A facade robot's washing head turns about an upright 12 mm pin. Two crossbars, one above the other, hold the pin's bushes between the wrist's side cheeks. Design the crossbar; both are alike.

- Cheeks: 4 mm aluminium plates, inner faces 92.4 mm apart. The pin stands midway.
- Bush: flanged plastic, 14 mm outside, 12 mm long including a flange of 20 × 1 mm, pressed in from one side.
- The head's weight pushes each bar fore or aft with about 350 N, and one bar also carries 110 N downward.
- The two bores must line up, and must do so again after the wrist has been apart.
- The pin turns ±10° at most. Rain and cleaning solution.
- 100 bars a year.

Alignment matters more than strength. Taken as a beam, the bar sees 350 × 92.4 / 4 = 8.1 N m. Across its 30 mm width, less the 14 mm bore, that is only 5 MPa; the 110 N downward adds about 7 MPa.

So it is a plain length of 30 × 12 mm flat bar in 6061-T6, sawn to 92.4 mm. The thickness takes the bush's sleeve at full length, and the width backs its whole flange.

Each end has one M4 thread in the middle and two 4 mm dowels, 9 mm to either side. The screw clamps; the dowels carry the push and stop the bar from turning about the screw. Their holes are 9 mm deep, which takes a 12 mm dowel through the 4 mm cheek with 1 mm to spare. They are reamed together with the cheeks, while the wrist is screwed up with a straight 14 mm rod through both bores. Bars and cheeks are then marked, since the bars look alike: with each bar back in its own place and the same way round, the two bores come back into line at every assembly.

The model, in CadQuery:

```python
"""Swivel bar."""

import cadquery as cq

SIDES = (-1, 1)
PITCH = {3: 0.5, 4: 0.7, 5: 0.8, 6: 1, 8: 1.25}
TAP_DEPTH = {3: 8, 4: 11, 5: 14, 6: 16, 8: 15}
LEAD_IN = 0.5
DOWEL, DOWEL_L = 4, 12  # ISO 2338
LINK_Y = 29
LINK_T = 12
FORK_T = 10
FORK_IN = LINK_Y + LINK_T / 2 + 1.2
FORK_OUT = FORK_IN + FORK_T
SWIVEL_PIN = 12
CHEEK_T = 4
SWIVEL_BAR_W, SWIVEL_BAR_T, SWIVEL_BAR_DOWEL = 30, 12, 9


def tap(wp, d):
    """Blind threads, drilled three pitches deeper."""
    depth = TAP_DEPTH[d]
    return wp.cboreHole(round(d - PITCH[d], 1), d, depth, depth + 3 * PITCH[d])


bar = (
    cq.Workplane("XY")
    .box(SWIVEL_BAR_W, 2 * FORK_OUT, SWIVEL_BAR_T)
    .faces(">Z")
    .workplane(centerOption="CenterOfBoundBox")
    .hole(SWIVEL_PIN + 2)
    .faces("|Z")
    .edges("%CIRCLE")
    .chamfer(LEAD_IN)
)

for end in ("<Y", ">Y"):
    bar = tap(bar.faces(end).workplane(centerOption="CenterOfBoundBox"), 4)
    bar = (
        bar.faces(end)
        .workplane(centerOption="CenterOfBoundBox")
        .pushPoints([(a * SWIVEL_BAR_DOWEL, 0) for a in SIDES])
        .cskHole(DOWEL, DOWEL + 2 * LEAD_IN, 90, DOWEL_L - CHEEK_T + 1)
    )

result = bar
```
